Coarse dust must be kept off the pleated filter in a robot vacuum's bin by a washable nylon mesh. The mesh needs a frame that also closes the filter's box from above. Heights are from the box's rim; everything is centred on the filter.

- Filter: 66 x 40 mm, its top 5 mm above the rim. A foam strip 3 mm wide and 6 mm high runs round it, half above the rim. Squeeze that half sideways to 2 mm, so that no dust gets past.
- Box rim: 73 x 47 mm outside. Ribs round it stand 2 mm higher; the room between them opens from 73.5 x 47.5 mm at the rim to 74.1 x 48.1 mm.
- Mesh: 71.2 x 45.2 mm, 0.5 mm thick, directly on the filter.
- Two spring latches, 12 mm wide, stand at the ends of the long axis. Their inner faces are 39 mm out; each has a groove from 0 to 1.6 mm high and a nose that reaches in to 38 mm.
- Air: 4.7 l/s downward. Lid parts begin 11 mm up.
- Rinsed weekly. 100,000 a year.

Mesh and frame are washed together, so I mould the frame round the mesh: no adhesive to fail and no gap at the edge. Polypropylene stands the water and stays tough.

The frame is a shallow lid, 73.2 x 47.2 mm and 7 mm high. Its hollow is 70 x 44 mm, 2 mm wider than the filter on every side, which squeezes the foam strip by a third.

The mesh's edge reaches 0.6 mm into the walls. Over it lie bars 2.4 mm wide, which leave six windows of 19.6 x 17.6 mm. That is about 2,050 mm² of opening, so the air passes at 4.7 l/s / 2,050 mm² = 2.3 m/s before the threads take their share. The bars also keep the mesh from lifting off the filter.

At each end a tongue 1.5 mm thick stands out 2.2 mm and sits in the latch's groove with 0.1 mm to spare. It overlaps the nose by 0.8 mm.

CAD program (CadQuery, mm):

```python
"""Mesh holder, drawn the right way up and centred on the filter. The box's rim lies at z = 48."""

import cadquery as cq

THIN = 1.5
DRAFT, RIB = 1, 0.6  # RIB: draft of ribs, bosses and bores
FILTER_W = 66
FILTER_L = 40
FILTER_TOP = 53
MESH = 0.5
FILTER_RIM, FILTER_ROOM = 48, 2  # box and mesh holder meet here, and each squeezes half of the filter's foam strip
FILTER_BOX = FILTER_ROOM + 1.6
LATCH_X = FILTER_W / 2 + FILTER_BOX + 2.4
LATCH_W = 12


def oblong(w, l, r):
    return cq.Sketch().rect(w, l).vertices().fillet(r)


def pad(plan, z0, z1, draft=DRAFT):
    """Extrudes a plan from z0 up to z1, narrowing by the draft as it goes."""
    return cq.Workplane("XY", origin=(0, 0, z0)).placeSketch(plan).extrude(z1 - z0, taper=draft)


def filter_plan(grow=0):
    return oblong(FILTER_W + 2 * grow, FILTER_L + 2 * grow, 2 + grow)


under = FILTER_TOP + MESH
mesh = pad(filter_plan(FILTER_ROOM + 0.6), FILTER_TOP, under, 0)
windows = (
    cq.Workplane("XY", origin=(0, 0, under))
    .rarray(FILTER_W / 3, FILTER_L / 2, 3, 2)
    .box(FILTER_W / 3 - 2.4, FILTER_L / 2 - 2.4, THIN, centered=(True, True, False))
    .edges("|Z")
    .fillet(1.5)
)

holder = (
    pad(filter_plan(FILTER_BOX), FILTER_RIM, under + THIN)
    .union(pad(oblong(2 * LATCH_X - 0.4, LATCH_W + 6, 1), FILTER_RIM, FILTER_RIM + THIN, 0))  # tongues for the latches
    .cut(pad(filter_plan(FILTER_ROOM), FILTER_RIM, under, RIB))
    .cut(windows)
    .cut(mesh)  # it is moulded round the mesh's edge
)

result = holder
```
